- Joins a heavy robot's downward flange to the deck of a forging tool; the whole tool hangs on it.
- Datum: the deck's top face and the flange axis.
- Robot flange: 40 to 55 mm above the datum, ISO 9409-1-160-6-M10, with a 100 mm recess and a 10 mm dowel on the 160 mm circle at 0°.
- Deck: 15 mm plate with a 90 mm bore, six 13.5 mm holes on a 160 mm circle at 0°, 60° and so on, and a 10 mm dowel hole 60 mm from the axis at 90°. Six 19 mm access holes lie midway between the screw holes.
- The robot's screws must go in from below with the deck already fitted.
- Load: 205 kg, centred 430 mm to one side of the axis, at up to 2 g.
- Wet, scaly air. Six a year.

Everything here is round and concentric, so I turn it from C45 and drill it afterwards. Zinc plating keeps off the wet.

The moment is 205 × 9.81 × 2 × 0.43 = 1,730 N m. On a 160 mm circle the worst of six screws takes 2 × 1,730 / (6 × 0.08) = 7.2 kN, and 0.7 kN of direct pull, which M10 and M12 both carry. A 210 mm body gives the joint a wide face outside that circle.

A 99.97 mm boss, 6 mm high, centres it in the robot, and an 89.95 mm boss, 8 mm deep, in the deck. The deck's six M12 threads are 23 mm deep. The robot's screws alternate with them, in 11 mm holes whose heads sink 20 mm from below; 25 mm of steel stays under each head. At 0° a deck thread and the robot's dowel hole share one line from opposite faces, and the 45 mm height just keeps them apart. A 70 mm bore takes out weight where no screw needs it.

The part in FreeCAD (millimetres):

```python
"""Wrist adapter."""

import math
import FreeCAD as App
import Part
from FreeCAD import Vector

UP = Vector(0, 0, 1)
DOWN = Vector(0, 0, -1)
PITCH = {3: 0.5, 4: 0.7, 5: 0.8, 6: 1, 8: 1.25, 10: 1.5, 12: 1.75, 16: 2}
CLEARANCE = {3: 3.4, 4: 4.5, 5: 5.5, 6: 6.6, 8: 9, 10: 11, 12: 13.5}
COUNTERBORE = {5: 9.5, 6: 11, 8: 14.5, 10: 18, 12: 22}
LEAD_IN, EDGE_BREAK = 0.5, 0.3

ADAPTER_D = 210
ADAPTER_H = 45
ADAPTER_BORE = 70
ADAPTER_GROOVE = (18, 2, 1.5)  # height, width, depth
WRIST_CIRCLE, WRIST_PILOT, WRIST_PILOT_H = 160, 99.97, 6  # mates with a robot flange ISO 9409-1-160-6-M10
DECK_PILOT = 89.95
DECK_PILOT_H = 8
PRESS = 0.03  # the seat of the deck's dowel is reamed this much under size, so that the dowel is pressed in


def revolved(points):
    """A round piece about Z from its half section, as radius and height."""
    corners = [Vector(r, 0, z) for r, z in points]
    face = Part.Face(Part.makePolygon(corners + corners[:1]))
    return face.revolve(Vector(0, 0, 0), Vector(0, 0, 1), 360)


def placed(shape, at, way):
    """A copy of a shape with its origin at a point and its +z along way."""
    return shape.transformed(App.Placement(Vector(*at), App.Rotation(UP, way)).toMatrix())


def clear(at, way, screw, depth, sunk):
    r, sink = CLEARANCE[screw] / 2, COUNTERBORE[screw] / 2
    return placed(revolved([(0, 0), (sink, 0), (sink, sunk), (r, sunk), (r, depth), (0, depth)]), at, way)


def tapped(at, way, d, depth):
    r, drill, full = d / 2, round(d - PITCH[d], 1), depth + 3 * PITCH[d]
    return placed(revolved([(0, 0), (r, 0), (r, depth), (drill / 2, depth),
                            (drill / 2, full), (0, full + 0.3 * drill)]), at, way)


def reamed(at, way, d, depth):
    r, drill, full = d / 2, round(d - 0.2, 1), depth + 1.5
    return placed(revolved([(0, 0), (r + LEAD_IN, 0), (r, LEAD_IN), (r, depth), (drill / 2, depth),
                            (drill / 2, full), (0, full + 0.3 * drill)]), at, way)


def polar(diameter, count, first=0):
    turns = [math.radians(first + 360 * k / count) for k in range(count)]
    return [(diameter / 2 * math.cos(a), diameter / 2 * math.sin(a)) for a in turns]


DECK_SCREWS, ROBOT_SCREWS, DECK_DOWEL = polar(WRIST_CIRCLE, 6), polar(WRIST_CIRCLE, 6, 30), (0, 60)
ADAPTER_HOLES = [*[tapped((x, y, 0), UP, 12, 23) for x, y in DECK_SCREWS],
                 *[clear((x, y, 0), UP, 10, ADAPTER_H, 20) for x, y in ROBOT_SCREWS],
                 reamed((*DECK_DOWEL, 0), UP, 10 - PRESS, 14),
                 reamed((WRIST_CIRCLE / 2, 0, ADAPTER_H), DOWN, 10, 8)]

# Chamfers the mouths of the same holes, from the robot's side
MOUTH_R = CLEARANCE[10] / 2
ADAPTER_MOUTHS = [Part.makeCone(MOUTH_R + EDGE_BREAK, MOUTH_R - EDGE_BREAK, 2 * EDGE_BREAK,
                                Vector(x, y, ADAPTER_H), DOWN) for x, y in ROBOT_SCREWS]


def groove(middle, width, depth, r):
    """The corners of a groove in a face of radius r, rising, with its lips chamfered."""
    low, high = middle - width / 2, middle + width / 2
    return [(r, low - EDGE_BREAK), (r - EDGE_BREAK, low), (r - depth, low),
            (r - depth, high), (r - EDGE_BREAK, high), (r, high + EDGE_BREAK)]


def adapter_section():
    r, bore, top = ADAPTER_D / 2, ADAPTER_BORE / 2, ADAPTER_H + WRIST_PILOT_H
    return [(bore, EDGE_BREAK - DECK_PILOT_H), (bore + EDGE_BREAK, -DECK_PILOT_H),
            (DECK_PILOT / 2 - 1, -DECK_PILOT_H), (DECK_PILOT / 2, 1 - DECK_PILOT_H), (DECK_PILOT / 2, 0),
            (r - 1, 0), (r, 1), *groove(*ADAPTER_GROOVE, r), (r, ADAPTER_H - 2), (r - 2, ADAPTER_H),
            (WRIST_PILOT / 2, ADAPTER_H), (WRIST_PILOT / 2, top - 1), (WRIST_PILOT / 2 - 1, top),
            (bore + EDGE_BREAK, top), (bore, top - EDGE_BREAK)]


adapter = revolved(adapter_section())
adapter = adapter.cut(ADAPTER_HOLES)
adapter = adapter.cut(ADAPTER_MOUTHS)

result = adapter
Part.show(result)
```
